The last gear of a robot's tool axis turns a hollow flange with 15 N m, 36 at peak. It is driven by a pinion of 17 teeth, module 1, at 48 mm centre distance, in grease. The gear sits on the flange's 50 mm neck, held by six M4 screws on a 60 mm circle, and clamps a bearing's inner ring of 70 mm bore with its lower face. Play must vanish under a torch's load: a second, thin gear lies on top and is turned against this one by three coil springs, 5 mm thick and 12 mm long as fitted, at 31 mm radius, with their axes 0.5 mm below the joint between the gears; three shoulder screws with M3 threads at the same radius keep it down. The housing's bore is 82.6 mm. Required: 300 a year.

The centre distance gives 2 × 48 − 17 = 79 teeth, 81 mm over the tips, which clears the housing by 0.8 mm. Tooth force is 15 / 0.0395 = 380 N. On 8 mm of width the flanks see about 870 MPa at rated torque, too much for tempered steel, so the gear is of 16MnCr5: turned, milled, hobbed and case-hardened, with the M3 threads covered against the carbon. Hardening moves the bore by some hundredths, and the neck, 49.99 mm across, leaves it only 0.01 mm of play, so the bore and the lower face are ground last. Each tooth is thinned by 0.05 mm.

The disc is 9 mm thick. The teeth start 1 mm up, and the plain rim below, 76 mm across, presses on the bearing's inner ring. The M4 heads are sunk to a seat at 4.5 mm, so they end 0.5 mm under the top face and the thin gear can turn over them.

Between the screws lie three spring pockets, 3 mm deep, and three shoulder seats with M3 threads. Each pocket is square at its ends, cut by cross slots, so the spring's end coil bears across its whole width, on the 3 of its 5 mm that lie below the joint.

The part in build123d (millimetres):

```python
"""Ring gear. The thick half of the wheel of J6; z = 0 on the inner ring of the crossed roller bearing, which it clamps to the flange."""

import math
from types import SimpleNamespace
from build123d import *

class Sizes(SimpleNamespace):
    """The sizes of one unit."""
    __hash__ = object.__hash__


def spot(axis, u, v, w):
    return Vector(*{"X": (w, u, v), "Y": (u, w, v), "Z": (u, v, w)}[axis])


def polar(r, angle, about=(0, 0)):
    return about[0] + r * math.cos(math.radians(angle)), about[1] + r * math.sin(math.radians(angle))


def ring_of(pcd, count, first=0, about=(0, 0)):
    return [polar(pcd / 2, first + k * 360 / count, about) for k in range(count)]


def corners(*points):
    """The outline of a polygon whose corners (u, v, radius) are rounded."""
    circles = []
    for a, b, c in zip(points[-1:] + points[:-1], points, points[1:] + points[:1]):
        into = math.atan2(b[1] - a[1], b[0] - a[0])
        turn = math.remainder(math.atan2(c[1] - b[1], c[0] - b[0]) - into, math.tau)
        r = math.copysign(b[2], turn) if len(b) > 2 else 0
        reach = r / math.cos(turn / 2)
        circles.append((b[0] - reach * math.sin(into + turn / 2), b[1] + reach * math.cos(into + turn / 2), r))
    return circles


def oblong(u0, u1, v0, v1, r):
    return corners((u0, v0, r), (u1, v0, r), (u1, v1, r), (u0, v1, r))


def arcs(outline):
    """Start, middle, end, radius and sweep of the arc on each circle; straight tangents join them."""
    heads = [math.atan2(b[1] - a[1], b[0] - a[0]) + math.asin((a[2] - b[2]) / math.dist(a[:2], b[:2])) for a, b in zip(outline, outline[1:] + outline[:1])]
    found = []
    for (u, v, r), into, away in zip(outline, heads[-1:] + heads[:-1], heads):
        sweep = (away - into) % math.tau if r > 0 else -((into - away) % math.tau)
        found.append((*((u + r * math.sin(h), v - r * math.cos(h)) for h in (into, into + sweep / 2, away)), r, sweep))
    return found


def sketch(outline, place):
    """The face inside an outline; place turns (u, v) into a point."""
    if len(outline) == 1:
        (u, v, r), = outline
        centre = place(u, v)
        return Face(Wire.make_circle(r, Plane(centre, place(u + 1, v) - centre, (place(u + 1, v) - centre).cross(place(u, v + 1) - centre))))
    edges, found = [], arcs(outline)
    for (start, middle, end, r, _), after in zip(found, found[1:] + found[:1]):
        if abs(r) > 1e-6:
            edges.append(Edge.make_three_point_arc(place(*start), place(*middle), place(*end)))
        if math.dist(end, after[0]) > 1e-6:
            edges.append(Edge.make_line(place(*end), place(*after[0])))
    return Face(Wire(edges))


def prism(outline, axis, w0, w1):
    return Solid.extrude(sketch(outline, lambda u, v: spot(axis, u, v, w0)), spot(axis, 0, 0, w1 - w0))


def rod(d, w0, w1, axis="Z", at=(0, 0)):
    return prism([(*at, d / 2)], axis, w0, w1)


def turned(profile, axis="Z", at=(0, 0)):
    """A profile of corners (radius, w) or (radius, w, rounding), revolved."""
    face = sketch(corners(*profile), lambda r, w: spot(axis, at[0] + r, at[1], w))
    return Solid.revolve(face, 360, Axis(spot(axis, *at, 0), spot(axis, 0, 0, 1)))


PITCH = {3: 0.5, 4: 0.7, 5: 0.8, 6: 1, 8: 1.25, 10: 1.5, 12: 1.75, 16: 2, 20: 2.5}  # ISO metric coarse
TAP_DRILL = {3: 2.5, 4: 3.3, 5: 4.2, 6: 5, 8: 6.8, 10: 8.5, 12: 10.2, 20: 17.5}
CLEAR = {3: 3.4, 4: 4.5, 5: 5.5, 6: 6.6, 8: 9, 10: 11, 16: 18}
POINT = 140
LEAD = 0.5


class Side:
    """The features that are cut into the piece under construction from one side. Levels are coordinates along that axis."""

    def __init__(self, up):
        self.up, self.axis, self.out, self.features = up, up[1], 1 if up[0] == "+" else -1, []

    def cut(self, solids, **feature):
        self.features.append(feature)
        add(solids, mode=Mode.SUBTRACT)

    def round(self, profile, at):
        return turned([(0, profile[0][1]), *profile, *([(0, profile[-1][1])] if profile[-1][0] else [])], self.axis, at)

    def mouth(self, d, top, lead):
        return [(d / 2 + lead, top + self.out * 0.01), (d / 2 + lead, top), (d / 2, top - self.out * lead)] if lead else [(d / 2, top)]

    def point(self, d, level):
        return [(d / 2, level), (0, level - self.out * d / 2 / math.tan(math.radians(POINT / 2)))]

    def face(self, name, outline, top, level, band=0):
        """An open flat; band: only so wide a rim of the outline has metal."""
        self.cut(prism(outline, self.axis, level, top), kind="face", name=name, outline=outline, top=top, floor=level, band=band)

    def pocket(self, name, outline, top, floor, band=0):
        self.cut(prism(outline, self.axis, floor, top), kind="pocket", name=name, outline=outline, top=top, floor=floor, band=band)

    def bore(self, name, d, top, floor, at=(0, 0), cored=0, lead=0):
        """A round recess; cored: the diameter that is open already. One with a lead-in is a fit."""
        self.cut(self.round([*self.mouth(d, top, lead), (d / 2, floor)], at), kind="bore", name=name, d=d, top=top, floor=floor, at=at, cored=cored, lead=lead)

    def spigot(self, name, d, outer, top, floor, at=(0, 0), lead=0):
        """The flat round a boss of diameter d, out to outer."""
        inner = [(d / 2 - lead, top), (d / 2, top - self.out * lead)] if lead else [(d / 2, top)]
        self.cut(turned([*inner, (d / 2, floor), (outer / 2, floor), (outer / 2, top)], self.axis, at), kind="spigot", name=name, d=d, outer=outer, top=top, floor=floor, at=at, lead=lead)

    def slot(self, name, d, spots, top, floor):
        """Slots as wide as their cutter, each between two places in turn."""
        self.cut([prism([(*a, d / 2), (*b, d / 2)], self.axis, floor, top) for a, b in zip(spots[::2], spots[1::2])], kind="slot", name=name, d=d, spots=spots, top=top, floor=floor)

    def spotface(self, name, d, spots, top, floor):
        self.cut([rod(d, floor, top, self.axis, p) for p in spots], kind="spotface", name=name, d=d, spots=spots, top=top, floor=floor)

    def drill(self, name, d, spots, top, floor):
        self.cut([self.round([(d / 2, top), *self.point(d, floor)], p) for p in spots], kind="drill", name=name, d=d, spots=spots, top=top, floor=floor)

    def ream(self, name, d, spots, top, floor):
        pilot, below = d - 0.2, floor - self.out
        self.cut([self.round([*self.mouth(d, top, 0.3), (d / 2, floor), (pilot / 2, floor), *self.point(pilot, below)], p) for p in spots], kind="ream", name=name, d=d, spots=spots, top=top, floor=floor, pilot=pilot, below=below)

    def tap(self, name, m, spots, top, depth):
        floor, core = top - self.out * depth, TAP_DRILL[m]
        below = floor - self.out * 3 * PITCH[m]
        self.cut([self.round([(m / 2, top), (m / 2, floor), (core / 2, floor), *self.point(core, below)], p) for p in spots], kind="tap", name=name, d=m, spots=spots, top=top, floor=floor, pilot=core, below=below)


def machined(part, *sides, **data):
    """The piece, with the features that its programs are written from."""
    part.sides, part.data = sides, Sizes(**data)
    return part


def broken(*points):
    """A profile of corners (radius, z); a third figure chamfers that corner."""
    profile = []
    for before, corner, after in zip(points[-1:] + points[:-1], points, points[1:] + points[:1]):
        steps = [(to, corner[2] / math.dist(corner[:2], to[:2])) for to in (before, after)] if len(corner) > 2 else [(corner, 0)]
        profile += [(corner[0] + (to[0] - corner[0]) * f, corner[1] + (to[1] - corner[1]) * f) for to, f in steps]
    return profile


def revolved(*points):
    """Adds a turned body about Z to the piece under construction."""
    profile = broken(*points)
    revolve(Face(Wire.make_polygon([(r, 0, z) for r, z in profile])), Axis.Z)
    return profile


def involute(module, teeth, backlash, ratio=1):
    """Half a 20 degree tooth as (radius, angle), from the root to the tip; ratio widens the pitch circle of a bevel gear."""
    pitch = module * teeth * ratio / 2
    base, root, tip = pitch * math.cos(math.radians(20)), pitch - 1.25 * module, pitch + module
    rolled = lambda r: math.tan(a := math.acos(min(base / r, 1))) - a
    half = (math.pi * module / 2 - backlash * module) / (2 * pitch) + rolled(pitch)
    return [(r, half - rolled(r)) for r in sorted({root, max(base, root), pitch, tip})]


def gear_sketch(module, teeth, z, backlash):
    """The outline of a spur gear with a tooth on +x."""
    flank, step, edges = involute(module, teeth, backlash), math.tau / teeth, []
    at = lambda r, a: Vector(r * math.cos(a), r * math.sin(a), z)
    for k in range(teeth):
        up, down = [at(r, k * step - a) for r, a in flank], [at(r, k * step + a) for r, a in flank]
        for side in (up, down):
            edges += [Edge.make_three_point_arc(*side[-3:]), *([Edge.make_line(*side[:2])] if len(side) > 3 else [])]
        edges.append(Edge.make_three_point_arc(up[-1], at(flank[-1][0], k * step), down[-1]))
        edges.append(Edge.make_three_point_arc(down[0], at(flank[0][0], (k + 0.5) * step), at(flank[0][0], (k + 1) * step - flank[0][1])))
    return Face(Wire(edges))


def cut_teeth(module, teeth, z0, z1, backlash):
    """Takes the tooth gaps out of the blank under construction."""
    add(rod(module * (teeth + 4), z0, z1).cut(Solid.extrude(gear_sketch(module, teeth, z0, backlash), (0, 0, z1 - z0))), mode=Mode.SUBTRACT)
    return module, teeth, z0, z1, backlash


J6_BACKLASH = 0.05
J6_MODULE = 1
J6_WHEEL = 79
NECK_SEAL = (50, 58, 4)
RING_GEAR_SEAT = 4.5
RING_GEAR_TOP = 9
SCISSOR_R = 31
SPRING_ANGLES = (0, 120, 240)
SHOULDER_ANGLES = (60, 180, 300)
SPRING = Sizes(wire=1, outer=5, coils=7, free=14.7, fitted=12, level=RING_GEAR_TOP - 0.5, play=0.1, travel=0.3)
SHOULDER = Sizes(d=4, length=6, m=3, thread=7, neck=2.2, neck_length=1.5, head=7, high=3, seat=7.3)  # the screws that keep the thin half down, with 0.1 of play
TAKE_UP = math.degrees(1.8 * J6_BACKLASH / J6_WHEEL)  # each half stands turned by so much
RING_GEAR_SCREWS = ring_of(60, 6, 30)


def turned_by(spots, angle):
    return [(*polar(math.hypot(u, v), math.degrees(math.atan2(v, u)) + angle), *rest) for u, v, *rest in spots]


def spring_pockets(side, turn, end, face, floor):
    """Each bears on one end of its spring; the other end stops the thin half when the gear is out of mesh. Cross slots square the corners."""
    half, (v0, v1) = SPRING.outer / 2 + SPRING.play, sorted((end * SPRING.fitted / 2, -end * (SPRING.fitted / 2 + SPRING.travel)))
    for angle in SPRING_ANGLES:
        side.pocket("spring", turned_by(oblong(SCISSOR_R - half, SCISSOR_R + half, v0, v1, 1.5), angle + turn), face, floor)
        side.slot("ends of the spring", 2, turned_by([(SCISSOR_R + u, v) for v in (v0 + 1, v1 - 1) for u in (-half, half)], angle + turn), face, floor)


bore, tip, turn, top = NECK_SEAL[0] / 2, J6_MODULE * (J6_WHEEL + 2) / 2, 90 + TAKE_UP, Side("+Z")
screws, shoulders = turned_by(RING_GEAR_SCREWS, turn), [polar(SCISSOR_R, angle + turn) for angle in SHOULDER_ANGLES]
with BuildPart() as gear:
    profile = revolved((bore, 0, LEAD), (38, 0), (38, 1), (tip, 1), (tip, RING_GEAR_TOP), (bore, RING_GEAR_TOP, 0.3))
    teeth = cut_teeth(J6_MODULE, J6_WHEEL, 1, RING_GEAR_TOP, J6_BACKLASH)
    spring_pockets(top, turn, -1, RING_GEAR_TOP, SPRING.level - SPRING.outer / 2)
    top.spotface("screw heads", 7.5, screws, RING_GEAR_TOP, RING_GEAR_SEAT)
    top.spotface("seats of the shoulders", SHOULDER.d + 2, shoulders, RING_GEAR_TOP, SHOULDER.seat)
    top.drill("screws", CLEAR[4], screws, RING_GEAR_SEAT, -1)
    top.tap("shoulder screws", SHOULDER.m, shoulders, SHOULDER.seat, SHOULDER.thread + 2)

result = machined(gear.part, top, profile=profile, teeth=teeth)
```
